- Fixes an upright control board inside a gripper's aluminium body and leads heat from its motor driver into that body.
- Datum: the board's component face, depth 0, toward the wall; its lower edge, height 0; its centreline, x = 0.
- Board: 1 thick, M2 x 4 screws from behind at x ±8.5, heights 10 and 21. Connectors fill the lowest 5.9 mm.
- Driver chip at x 0, height 15.5, about 1.2 high, with a silicone pad 1.5 thick to be squeezed by a quarter.
- Body wall at depth 5, flat to x ±8, then curving in at radius 8.
- Seat in the body: faces down at height 8; recess 12.3 wide, ending at depth 10 with corners of radius 2.65, with two M2 threads at x ±3.2, depth 7.6.
- Board and holder go in and out together from below.
- 800 a year.

Heat needs a short metal path from chip to body, and the only way in is from below. So this is an L of 6061, milled from flat bar in three set-ups: a plate behind the chip and a tab screwed up against the body's seat.

Four stands, 4 mm across and 2.3 high, set the gap that squeezes the pad to about 1.1 mm. They are tapped M2 right through the plate, which is simpler than blind holes.

The plate is 2.2 mm thick and ends 0.5 mm short of the wall, so it slides in freely. At 21.2 mm wide it just fits between the body's round corners, and a 0.5 mm chamfer on its back edges widens the gap there from 0.06 to 0.2 mm. It starts at height 6, right above the connectors.

The tab is 2 mm thick and 12 mm wide, with 0.15 mm of play to each side in its recess. Both its screws are reached from the open end.

CAD program (build123d, mm):

```python
"""Board holder. Y is height and Z points toward the wall; Z = 0 is the board's back, so the component face, depth 0, lies at Z = 1."""

from build123d import *

CAP_H = 7.5
CLEARANCE = {2: 2.4, 2.5: 2.9}
MOUTH_DEPTH = 8
SMALL_M = 2
BOARD_T = 1
CONTROL_X = 15
CONTROL_Z = CAP_H
CONTROL_HOLES, CONTROL_HOLES_Y = (17, 11), 15.5
HOLDER_W, HOLDER_T, HOLDER_TOP, HOLDER_EDGE, STAND_D, STAND_H = 21.2, 2.2, 23.1, 0.5, 4, 2.3
TAB_W, TAB_T, TAB_R, TAB_PLAY, TAB_SCREWS, TAB_SCREW_X = 12, 2, 2.5, 0.15, 6.4, 23.6
RECESS_X = 26  # end of the tab's recess, from the gripper's middle, as are CONTROL_X and TAB_SCREW_X
HOLDER_BACK = BOARD_T + STAND_H + HOLDER_T
HOLDER_LOW = CAP_H + MOUTH_DEPTH - TAB_T - CONTROL_Z
TAB_END = RECESS_X - TAB_PLAY - CONTROL_X
UP = (Align.CENTER, Align.CENTER, Align.MIN)


def corners(pattern):
    return [(sx * pattern[0] / 2, sy * pattern[1] / 2) for sx, sy in ((-1, -1), (1, -1), (1, 1), (-1, 1))]


def control_holes():
    return [(x, y + CONTROL_HOLES_Y) for x, y in corners(CONTROL_HOLES)]


with BuildPart() as holder:
    with BuildSketch(Plane.XY.offset(HOLDER_BACK)):
        with Locations((0, HOLDER_LOW)):
            Rectangle(HOLDER_W, HOLDER_TOP - HOLDER_LOW, align=(Align.CENTER, Align.MIN))
    extrude(amount=-HOLDER_T)
    chamfer(holder.edges().filter_by(Axis.Y).group_by(Axis.Z)[-1], HOLDER_EDGE)  # clears the body's round corners
    with BuildSketch(Plane.XZ.offset(-HOLDER_LOW)) as tab:
        with Locations((0, HOLDER_BACK)):
            Rectangle(TAB_W, TAB_END - HOLDER_BACK, align=(Align.CENTER, Align.MIN))
        fillet(tab.vertices().group_by(Axis.Y)[-1], TAB_R)
        with Locations((0, TAB_SCREW_X - CONTROL_X)):
            with GridLocations(TAB_SCREWS, 0, 2, 1):
                Circle(CLEARANCE[SMALL_M] / 2, mode=Mode.SUBTRACT)
    extrude(amount=-TAB_T)
    with Locations(*[(x, y, BOARD_T) for x, y in control_holes()]):
        Cylinder(STAND_D / 2, STAND_H, align=UP)
        Cylinder(SMALL_M / 2, STAND_H + HOLDER_T, align=UP, mode=Mode.SUBTRACT)  # tapped through

result = holder.part
```
